The drive of a wafer cassette lift needs an upright shaft that passes a servo gearhead's torque to a toothed belt. Heights are from the lower face of the lower bearing.

- Two 698 bearings (8 × 19 × 6) sit at 0 to 6 and 26 to 32. A circlip and a shoulder hold their outer rings; the shaft must space the inner ones.
- Above 32 the housing's bore is 16.
- The belt pulley, bore 8, lies from −20.5 to −4.5, with the belt centred at −16. Its two M4 set screws, at right angles, are at −8.
- A coupling's clamp hub, bore 8, lies from 53 to 64. The motor's shaft begins at 75.
- Speed is 750 rpm, peak torque 0.24 N m. The belt pulls sideways with up to 50 N, tension included.
- Pulley and coupling must come off for service.
- Clean room, 18 to 28 °C; 150 a year.

The shaft has to space two bearings and carry a pulley outside them, so I make it one turned piece, 84 long, with a collar between the bearings. The collar is 20 long and 10.5 across, so it touches only the inner rings.

The belt pulls 19 from the lower bearing's middle. That gives 50 × 19 × 32 / (π × 8³) = 19 MPa, so the steel needs no hardening. I choose 303 stainless because it turns cleanly and needs no plating, which would spoil the fits.

The bearing seats are ground to 8.004 for a light press. Both ends are 7.98, so that bearings, pulley and coupling slide along them by hand, and short tapers lead onto the seats.

Two flats at right angles, 3.5 from the axis, take the pulley's set screws. Any burr the screws raise stays below the round, and the pulley still comes off. The coupling clamps on the plain upper end.

CAD program (CadQuery, mm):

```python
"""Jackshaft, upright along z; the lower face of the lower bearing lies at z = 9."""

import cadquery as cq

SHAFT_D, SHAFT_END, SHAFT_FLAT = 8, -11, 3.5  # nominal diameter, lower end, and the flats' distance from the axis
JACK_BEARING = (8, 19, 6)
PULLEY_X = 4.5
JACK_X = (9, 35)
JACK_TOP = 73
JACK_COLLAR = 10.5
JACK_END_R, JACK_SEAT_R = (SHAFT_D - 0.02) / 2, (JACK_BEARING[0] + 0.004) / 2  # k5 seats for the 698 bearings
JACK_ENDS = ([(JACK_END_R, SHAFT_END), (JACK_END_R, JACK_X[0] - 1), (JACK_SEAT_R, JACK_X[0]), (JACK_SEAT_R, JACK_X[0] + JACK_BEARING[2])],
             [(JACK_SEAT_R, JACK_X[1]), (JACK_SEAT_R, JACK_X[1] + JACK_BEARING[2]), (JACK_END_R, JACK_X[1] + JACK_BEARING[2] + 1), (JACK_END_R, JACK_TOP)])


def about(width, middle=0):
    return (middle - width / 2, middle + width / 2)


def block(xs, ys, zs):
    return (
        cq.Workplane("XY", origin=(min(xs), min(ys), min(zs)))
        .box(abs(xs[1] - xs[0]), abs(ys[1] - ys[0]), abs(zs[1] - zs[0]), centered=False)
    )


def pulley_flats(body, z):
    """Two flats for a pulley's set screws, on the shaft end that lies at z."""
    span = (z, z + PULLEY_X - SHAFT_END)
    return (
        body
        .cut(block((SHAFT_FLAT, SHAFT_D), about(SHAFT_D), span))
        .cut(block(about(SHAFT_D), (SHAFT_FLAT, SHAFT_D), span))
    )


lower, upper = JACK_ENDS
shaft = (
    cq.Workplane("XZ")
    .polyline([(0, SHAFT_END), *lower, (JACK_COLLAR / 2, lower[-1][1]), (JACK_COLLAR / 2, upper[0][1]), *upper, (0, JACK_TOP)])
    .close()
    .revolve(360, (0, 0, 0), (0, 1, 0))
    .faces("<Z or >Z")
    .edges()
    .chamfer(0.4)
)

result = pulley_flats(shaft, SHAFT_END)
```
